- Three push keys for a mobile robot: power, stop and run. A finger on the deck must work switches on a board below, and lamps beside the switches must show through.
- Datum: underside of the deck, under the middle key. The deck is 2.5 mm thick.
- Deck openings: three, each 15 x 20 mm with 1.5 mm corners, 24 mm apart along their 20 mm side.
- Switch board: top face 8 mm below the datum, 28 mm wide. Its switches are 2.5 mm high, one under the middle of each opening.
- Two screw bosses stand on the line of the keys, with 79 mm free between them.
- A tray passes above, so keys may stand at most 3 mm above the deck.
- Dust must not reach the switches; -10 to 55 °C.
- 3,000 a year are needed.

One piece of translucent silicone serves as keys, springs, seal and light guide. It is pressed in a shut mould and stays soft at -10 °C.

A 1 mm mat lies under the deck and joins the three keys. Its rim, 8 mm deep, stands on the board, so deck and board hold the part without fasteners. The rim is just as deep as the space, so nothing squeezes it, and a rim moulded 0.2 mm short would by itself leave a gap of 0.2 mm for dust. So a lip, 0.5 mm thick, runs all round inside the rim's foot. It leans inward at 45° and reaches 0.5 mm deeper than the space. Screwing on the board bends it up by that much, or by 0.3 mm under the short rim, so it stays pressed on the board and the switches sit in a closed chamber. As it bends and isn't squashed, it hardly bows the board. The silicone is soft enough to be peeled off the mould's core over the lip. That chamber must still breathe: from 20 to -10 °C its 10 cm³ of air shrink by 1 cm³, or 0.7 mm over the mat's 15 cm², which can draw the plungers across their 0.5 mm gap onto the switches. The board has no vent yet, so its designer is asked for a 1 mm hole inside the lip, clear of switches and lamps, with a breathable, dust-tight membrane stuck over it from below. Until hole and membrane are there, cold can still close that gap. The board's top must also stay bare for 2 mm inside the rim's foot, where the lip lies. At 25.6 x 77.6 mm across the rim's foot the keypad fits between the bosses.

Each key is 14.2 x 19.2 mm, 0.4 mm clear of its opening on every side, and tapers by 3° so that it does not jam. It stands 1.5 mm proud: easy to feel, and clear of the tray.

Under each key a 6 mm plunger, 4 mm long, ends 0.5 mm above its switch. The gap keeps tolerances from holding a switch down.

CAD program (FreeCAD, mm):

```python
"""Keypad. Three keys on a thin mat, whose rim stands on the key board; z = 0 is the deck's underside."""

import FreeCAD as App
import Part
from FreeCAD import Vector
from math import cos, pi, radians, sin, tan

DECK_Z = 135
WALL = 2.5
KEY_PITCH = 24
KEY_L = 15
KEY_W = 20
KEY_PROUD = 1.5
KEY_BOARD_Z = 124.5
SWITCH_H = 2.5
SWITCH_GAP = 0.5
LIP_SQUEEZE = 0.5  # the board bends the rim's lip up by this much
UP = Vector(0, 0, 1)
DOWN = Vector(0, 0, -1)


def drafted(d, height, draft=1.0, base=Vector(0, 0, 0), direction=UP):
    """A boss or core pin that is d across where it stands, and narrows away from there (widens, if draft is negative)."""
    far = d / 2 - height * tan(radians(draft))
    return Part.makeCone(d / 2, far, height, base, direction)


def rounded_rectangle(length, width, radius, z, y=0):
    """A wire with rounded corners, centred on (0, y) at height z."""
    corners = []
    for i, (sx, sy) in enumerate(((1, 1), (-1, 1), (-1, -1), (1, -1))):
        centre = Vector(sx * (length / 2 - radius), y + sy * (width / 2 - radius), z)
        corners.append([centre + Vector(cos(a), sin(a), 0) * radius
                        for a in (i * pi / 2, i * pi / 2 + pi / 4, (i + 1) * pi / 2)])
    edges = []
    for i, points in enumerate(corners):
        edges.append(Part.Arc(*points).toShape())
        edges.append(Part.LineSegment(points[2], corners[(i + 1) % 4][0]).toShape())
    return Part.Wire(edges)


def tapered_block(length, width, radius, z, height, taper, y=0):
    """A rounded block from z to z + height, that narrows away from z (widens, if taper is negative)."""
    inset = abs(height) * tan(radians(taper))
    near = rounded_rectangle(length, width, radius, z, y)
    far = rounded_rectangle(length - 2 * inset, width - 2 * inset, radius - inset, z + height, y)
    return Part.makeLoft([near, far], True, True)


depth = DECK_Z - WALL - KEY_BOARD_Z

# leans in from the rim's foot and seals on the board; drawn free
lip_outer, lip_inner = [
    Part.makeLoft([
        rounded_rectangle(KEY_L + 6 + grow - inset, 3 * KEY_PITCH + 1 + grow - inset, 1.5, z)
        for inset, z in ((3, -depth - LIP_SQUEEZE), (0, 1 - depth))
    ], True)
    for grow in (1.4, 0)
]
lip = lip_outer.cut(lip_inner)

pad = tapered_block(KEY_L + 10, 3 * KEY_PITCH + 5, 3, 0, -depth, -2)
pad = pad.cut(tapered_block(KEY_L + 6, 3 * KEY_PITCH + 1, 1.5, -depth, depth - 1, 2))
pad = pad.fuse(lip).removeSplitter()

key_ys = (-KEY_PITCH, 0, KEY_PITCH)
plungers = [  # plungers over the switches
    drafted(6, depth - 1 - SWITCH_H - SWITCH_GAP, 5, Vector(0, y, -1), DOWN)
    for y in key_ys
]
keys = [
    tapered_block(KEY_L - 0.8, KEY_W - 0.8, 1.5, 0, WALL + KEY_PROUD, 3, y)
    for y in key_ys
]
pad = pad.multiFuse(plungers + keys).removeSplitter()

result = pad
Part.show(result)
```
